- The straight link between shoulder and elbow of a robot arm that lifts 40 kg.
- At each end an aluminium fitting enters it with a spigot of Ø109.4, 60 mm long. The fittings' shoulders are 624 mm apart.
- Each spigot has a Ø8 cross hole 30 mm from its shoulder, for a pin from each side. The holes lie in the plane of bending.
- Bending with the arm level: about 1,000 N m at mid-length. At the shoulder end it is 1,350, and 1,900 at peak. Twist is small.
- The load hangs 1,380 mm beyond the middle of this part. Sag there should stay within 5 mm.
- Power cables, a data cable and an air hose run inside.
- 200 a year.

Stiffness decides here, not strength. The spigots ask for a bore of about 110. With a 5 mm wall the tube is Ø120, and its second moment is 2.99×10⁶ mm⁴. At 1,000 N m it bends by 10⁶ × 624 / (69,000 × 2.99×10⁶) = 3 mrad, which is 4.2 mm at the load.

Stress is low. At 1,900 N m the section with its pin holes sees 42 MPa. Even three times that at a hole's edge is half of what 6061-T6 stands.

Drawn tube comes in this size, so I only saw it to 624 mm and drill it. The bore keeps 0.3 mm all round the spigot for adhesive. The Ø8 holes, 30 mm from each end, are drilled in a jig that stops on that end, so they meet the fittings' holes whatever the saw's error. Only the outside is coated; the bond needs bare metal.

CAD program (FreeCAD, mm):

```python
"""Upper arm tube."""

import FreeCAD as App
import Part
from FreeCAD import Vector

UPPER_ARM = 915
LARGE = dict(branch_x=125)
MIDDLE = dict(branch_x=112)
UPPER_TUBE = dict(d=120, wall=5, spigot=60, pin=(8, 12))
SHOULDER_END = dict(collar=28)
ELBOW_END = dict(collar=26)
UPPER_TUBE["length"] = (
    UPPER_ARM - LARGE["branch_x"] - SHOULDER_END["collar"] - MIDDLE["branch_x"] - ELBOW_END["collar"]
)


def make_link_tube(tube):
    d, length = tube["d"], tube["length"]
    link = Part.makeCylinder(d / 2, length)
    link = link.cut(Part.makeCylinder(d / 2 - tube["wall"], length))
    for z in (tube["spigot"] / 2, length - tube["spigot"] / 2):
        link = link.cut(Part.makeCylinder(tube["pin"][0] / 2, 2 * d, Vector(0, -d, z), Vector(0, 1, 0)))
    return link


result = make_link_tube(UPPER_TUBE)
Part.show(result)
```
